A rolling studio easel stands on two feet that run front to back. This part ties them together near the front.

- The feet's inner faces are parallel and 366 mm apart.
- Each face has two 8 mm holes, 21 mm deep and 42 mm apart on a level line. A 4.5 mm hole passes through the foot midway between them, countersunk outside for a 60 mm long screw; the foot is 32 mm thick.
- The easel's weight bears on the feet off their centres and twists each by up to 4 N m. Assume that this rail takes it alone.
- Indoor use, with damp winters and dry summers.
- 3,000 a year.

The feet want to roll inward or outward, so the rail has to resist bending and its joints have to resist turning. I use a beech board 60 × 16 mm, laid flat so that both dowels fit side by side. It is planed, crosscut to 366 mm and bored in a jig.

Even if the dowel and screw holes are taken right out of the width, about 41 mm is left: 4,000 / (41 × 16² / 6) = 2.3 MPa, which is little for beech.

Each end has two 8 mm holes 21 mm deep. With the foot's 21 mm, a 40 mm dowel has 2 mm to spare for glue. Around each hole 4 mm of wood remains above and below. A 2.8 mm pilot, 30 mm deep, takes the screw that pulls the joint shut while the glue sets. The long edges are rounded by 2 mm.

The part in FreeCAD (millimetres):

```python
"""Front base rail."""

import FreeCAD as App
import Part
from FreeCAD import Vector

BOARD = 16
EASE = 2
PILOT = 2.8
BASE_W = 430
FOOT_W = 32
BASE_RAIL_L = BASE_W - 2 * FOOT_W
RAIL_W = 60
BASE_DOWEL = 8
BASE_DOWEL_PITCH = 42
BASE_DOWEL_DEPTH = 21
BASE_PILOT_DEPTH = 30

rail = Part.makeBox(
    BASE_RAIL_L, RAIL_W, BOARD, Vector(-BASE_RAIL_L / 2, -RAIL_W / 2, -BOARD / 2)
)
long_edges = [e for e in rail.Edges if e.BoundBox.XLength > BASE_RAIL_L / 2]
rail = rail.makeFillet(EASE, long_edges)

holes = []
for end in (1, -1):
    x = end * BASE_RAIL_L / 2
    inward = Vector(-end, 0, 0)
    holes.append(Part.makeCylinder(PILOT / 2, BASE_PILOT_DEPTH, Vector(x, 0, 0), inward))
    for y in (-BASE_DOWEL_PITCH / 2, BASE_DOWEL_PITCH / 2):
        holes.append(
            Part.makeCylinder(BASE_DOWEL / 2, BASE_DOWEL_DEPTH, Vector(x, y, 0), inward)
        )

result = rail.cut(holes)
Part.show(result)
```
